A movable outdoor substation carries its 5 t transformer on two cross beams, and this is one of them. It lies between the webs of two skid runners, 1300 mm apart. Measured from the middle of its top, rubber pads 150 mm square press on it at −400, 0 and +400 mm along its length, through a 3 mm floor. Crane jerks can double the load to 50 kN a beam. At ±400 mm an M16 shipping bolt comes down from above into a round steel boss, 30 mm across and 25 mm long, that is welded in flush with the top. The ground lies 260 mm below the top, and 60 mm above it must stay free. The shop needs 80 a year.

The beam needs a broad top under the pads and has to bend little. I use cold-formed box section, 160 × 160 × 10, sawn to 1300. Its width backs the 150 pads except at the rounded corners, and it leaves 100 mm above the ground.

With three pads of 16.7 kN each, the moment in the middle is 25 × 0.65 − 16.7 × 0.4 = 9.6 kN m. The section modulus is about 263,000 mm³, so the stress is 36 MPa, low for S235. A channel could carry this too, but it would twist under a load that isn't over its shear centre.

The only machining is two 30.2 mm holes through the top wall at ±400, which locate the bosses for welding. The bottom wall stays whole. Paint follows once the skid is welded.

The model, in OpenSCAD:

```openscad
// Bearer. x runs along it and z up; the origin is in the middle of the section, 80 below the middle of the top.

$fn = 96;

RUNNER_GAP = 1300;
CROSS_H = 160;
BEARER_T = 10;
MOUNT_X = 400;
SLEEVE_D = 30.2;
BOTH = [-1, 1];
eps = 0.01;

module rounded_rectangle(width, height, r) {
    offset(r = r)
        square([width - 2 * r, height - 2 * r], center = true);
}

// A cold-formed box section.
module hollow(width, height, t) {
    difference() {
        rounded_rectangle(width, height, 2 * t);
        rounded_rectangle(width - 2 * t, height - 2 * t, t);
    }
}

difference() {
    rotate([90, 0, 90])
        linear_extrude(height = RUNNER_GAP, center = true)
            hollow(CROSS_H, CROSS_H, BEARER_T);

    for (side = BOTH)
        translate([side * MOUNT_X, 0, CROSS_H / 2 - BEARER_T - eps])
            cylinder(d = SLEEVE_D, h = BEARER_T + 2 * eps);
}
```
